- Lifts one corner of a 43 g indoor quadcopter, turning clockwise seen from above.
- Drive: a plain 1.0 mm steel shaft that stands 5 mm out of the motor's face. A 2.4 mm tube round it stands 0.3 mm proud and must not be touched.
- Runs in a duct with a 42.8 mm throat, whose lip is 4.7 mm above the motor's face.
- Thrust: 0.11 N in the hover and about 0.21 N at full power, at about 26,500 rpm; allow for 0.25 N. Starting torque: up to 4 mN m.
- Pushed on with no more than 50 N. Owners prise it off and fit a new one.
- Often hits walls and furniture.
- 100,000 a year.

Crashes and a thin section point to PA6, injection moulded: it fills thin blades and bends before it breaks.

Three blades reach 40 mm across, which leaves at least 1.4 mm to the duct. They are 8.5 mm wide at most and 4.6 mm at the tip. The pitch is close to 30 mm in the outer part, for example 2π x 16.2 x 1.8 / 6.2 = 29.6 mm. The middle thins from 0.9 mm at the root to 0.65 mm at the tip, and the edges are 0.4 mm.

The 4.2 mm hub has a bore 4.2 mm deep. The shaft bottoms in it, so the hub stops 0.8 mm above the motor's face and clears the tube. Only the last 1.5 mm, at 0.95 mm diameter, grips; the 1.03 mm mouth guides the shaft in straight. I expect about 30 N of grip, which at 0.5 mm radius holds 15 mN m, well over the starting torque.

CAD program (CadQuery, mm):

```python
"""Propeller CW. z is up from the hub's underside, which sits 0.8 mm above the motor's face."""

import math

import cadquery as cq

LEAD_IN = 0.3
BLADES = 3
HUB_D, HUB_H, HUB_DOME = 4.2, 4.2, 1.4
HUB_BORE, HUB_BORE_DEPTH = 0.95, 4.2  # pressed on a 1 mm shaft until it bottoms
HUB_PILOT, HUB_GRIP = 1.03, 1.5  # the mouth only guides the shaft, and the far end grips it with about 30 N
BLADE_Z, BLADE_EDGE, CAMBER = 2.1, 0.4, 0.04
TIP_CORNER = 0.4
BLADE_ROWS = [  # radius, leading edge, trailing edge, rise across the blade, thickness
    (1.2, 1.3, -1.3, 1.6, 0.9),
    (2.6, 2.8, -2.7, 2.8, 0.85),
    (4.2, 3.9, -3.7, 3.4, 0.8),
    (6.4, 4.4, -4.1, 3.5, 0.8),
    (9.2, 4.3, -4.0, 3.2, 0.75),
    (12.5, 3.9, -3.6, 2.6, 0.7),
    (16.2, 3.2, -3.0, 1.8, 0.7),
    (19.9, 2.3, -2.3, 1.1, 0.65),
]


def blade_line(row, hand, lift=(0, 0)):
    """Trailing edge, middle and leading edge of a blade's cambered section; lift raises edges and middle."""
    _, lead, trail, rise, _ = row
    chord, (edge, crown) = lead - trail, lift
    return [(hand * trail, BLADE_Z - rise / 2 + edge),
            (hand * (lead + trail) / 2, BLADE_Z + CAMBER * chord + crown),
            (hand * lead, BLADE_Z + rise / 2 + edge)]


hand = -1

sections = []
for row in BLADE_ROWS:
    under, over = (blade_line(row, hand, (way * BLADE_EDGE / 2, way * row[4] / 2)) for way in (-1, 1))
    sections.append(
        cq.Workplane("YZ", origin=(row[0], 0, 0))
        .moveTo(*under[0])
        .threePointArc(under[1], under[2])
        .lineTo(*over[2])
        .threePointArc(over[1], over[0])
        .close()
        .val()
    )
blade = cq.Workplane(obj=cq.Solid.makeLoft(sections))
blade = blade.faces(">X").edges().sort(lambda e: e.Length())[:2].fillet(TIP_CORNER)

dome_r = ((HUB_D / 2) ** 2 + HUB_DOME ** 2) / (2 * HUB_DOME)
dome_mid = (HUB_D / 4, HUB_H + HUB_DOME - dome_r + math.sqrt(dome_r ** 2 - (HUB_D / 4) ** 2))
part = (
    cq.Workplane("XZ")
    .lineTo(HUB_D / 2, 0)
    .lineTo(HUB_D / 2, HUB_H)
    .threePointArc(dome_mid, (0, HUB_H + HUB_DOME))
    .close()
    .revolve(360, (0, 0), (0, 1))
)
for i in range(BLADES):
    part = part.union(blade.rotate((0, 0, 0), (0, 0, 1), i * 360 / BLADES))

part = (
    part.faces("<Z")
    .workplane(origin=(0, 0, 0))
    .cskHole(HUB_PILOT, HUB_PILOT + LEAD_IN, 60, depth=HUB_BORE_DEPTH - HUB_GRIP - LEAD_IN)
)
grip_z = HUB_BORE_DEPTH - HUB_GRIP
grip = (
    cq.Workplane("XZ")
    .polyline([
        (0, grip_z - LEAD_IN),
        (HUB_PILOT / 2, grip_z - LEAD_IN),
        (HUB_BORE / 2, grip_z),
        (HUB_BORE / 2, HUB_BORE_DEPTH),
        (0, HUB_BORE_DEPTH),
    ])
    .close()
    .revolve(360, (0, 0), (0, 1))
)

result = part.cut(grip)
```
